On the knurled 1.5 mm shaft of a small motor sits the first pinion of a servo's gear train, turning at up to 14,500 rpm and passing 4.6 mN m at stall. Measured from the motor's front face, it has room between the motor's boss at 0.8 mm and a roof at 3.1 mm, in a chamber 5 mm across. It drives a plastic wheel of 51 teeth, module 0.3, 20 degrees, profile shift -0.4, at 9.0 mm centres, whose 1.2 mm face starts at 1.3 mm; the reduction is 5.67 to 1, and 100,000 are needed a year.

A reduction of 5.67 from 51 teeth means nine teeth. So few would be undercut, so the profile is shifted out by 0.4 module, which the wheel's -0.4 matches. The pinion is then 3.5 mm across its tips.

Only about 0.36 mm is left between the bore and the tooth roots. A plastic ring that thin would creep or split on a press fit, so the pinion is free-cutting brass: turned, drilled and parted off from rod, then hobbed. The 1.45 mm bore presses onto the knurl and has a small lead-in. The press force is to be tried on the first parts.

The tooth load is small: 4.6 mN m / 1.35 mm = 3.4 N. The pinion is 1.8 mm long, so it overlaps the wheel by 0.3 mm at each end and small errors in pressing do not shorten the contact. It clears the boss by 0.2 mm and the roof by 0.3.

CAD program (FreeCAD, mm):

```python
"""Motor pinion. Origin: on its axis, in the end toward the motor, 1.0 mm in front of the motor's front face; z points away from the motor."""

import math
import FreeCAD as App
import Part
from FreeCAD import Vector

MOTOR_MESH = dict(module=0.3, pinion=9, wheel=51, centres=9, shift=0.4, addenda=(0.9, 1), backlash=0.06)
PRESSURE_ANGLE = 20
TIP_CLEARANCE, ROOT_ROUND = 0.3, 0.55  # in modules; the second is the height at which a root's round meets the flanks
ALPHA = math.radians(PRESSURE_ANGLE)


def involute(angle):
    return math.tan(angle) - angle


def teeth_of(module, pinion, wheel, centres, shift, addenda, backlash):
    """Pinion and wheel. The wheel takes the rest of the shift that the centres ask for, and each root clears the other's tips."""
    counts = pinion, wheel
    working = math.acos(module * sum(counts) * math.cos(ALPHA) / (2 * centres))
    shifts = shift, sum(counts) * (involute(working) - involute(ALPHA)) / (2 * math.tan(ALPHA)) - shift
    tips = [module * (counts[k] / 2 + shifts[k] + addenda[k]) for k in (0, 1)]
    return [(module, counts[k], shifts[k], tips[k], centres - tips[1 - k] - module * TIP_CLEARANCE, backlash / 2) for k in (0, 1)]


MOTOR_PINION = teeth_of(**MOTOR_MESH)[0]
PINION_FACE = 1.8
PINION_BORE = 1.45
PINION_LEAD_IN = 0.1


def polar(radius, angle):
    return Vector(radius * math.cos(math.radians(angle)), radius * math.sin(math.radians(angle)), 0)


def socket(diameter, depth, lead_in):
    """A round seat that runs along z, with a lead-in at its mouth."""
    r = diameter / 2
    profile = Part.makePolygon([
        Vector(0, 0, 0),
        Vector(r + lead_in, 0, 0),
        Vector(r, 0, lead_in),
        Vector(r, 0, depth),
        Vector(0, 0, depth),
        Vector(0, 0, 0),
    ])
    return Part.Face(profile).revolve(Vector(0, 0, 0), Vector(0, 0, 1), 360)


def toothed(gear):
    """An involute spur gear's outline with full round roots, and a tooth on its x axis."""
    module, teeth, shift, tip, root, thinning = gear
    base, start = module * teeth / 2 * math.cos(ALPHA), root + module * ROOT_ROUND
    radii = [start + (tip - start) * (k / 5) ** 1.5 for k in range(6)]

    def half_tooth(radius):
        on_pitch = (math.pi / 2 + 2 * shift * math.tan(ALPHA) - thinning / module) / teeth
        return math.degrees(on_pitch + involute(ALPHA) - involute(math.acos(min(base / radius, 1))))

    def spline(points):
        curve = Part.BSplineCurve()
        curve.interpolate(points)
        return curve.toShape()

    step, low, high = 360 / teeth, half_tooth(start), half_tooth(tip)
    edges = []
    for k in range(teeth):
        middle = step * k
        edges += [
            spline([polar(r, middle - half_tooth(r)) for r in radii]),
            Part.Arc(polar(tip, middle - high), polar(tip, middle), polar(tip, middle + high)).toShape(),
            spline([polar(r, middle + half_tooth(r)) for r in reversed(radii)]),
            Part.Arc(polar(start, middle + low), polar(root, middle + step / 2), polar(start, middle + step - low)).toShape(),
        ]
    return Part.Face(Part.Wire(edges))


pinion = toothed(MOTOR_PINION).extrude(Vector(0, 0, PINION_FACE))
pinion = pinion.cut(socket(PINION_BORE, PINION_FACE, PINION_LEAD_IN))

result = pinion
Part.show(result)
```
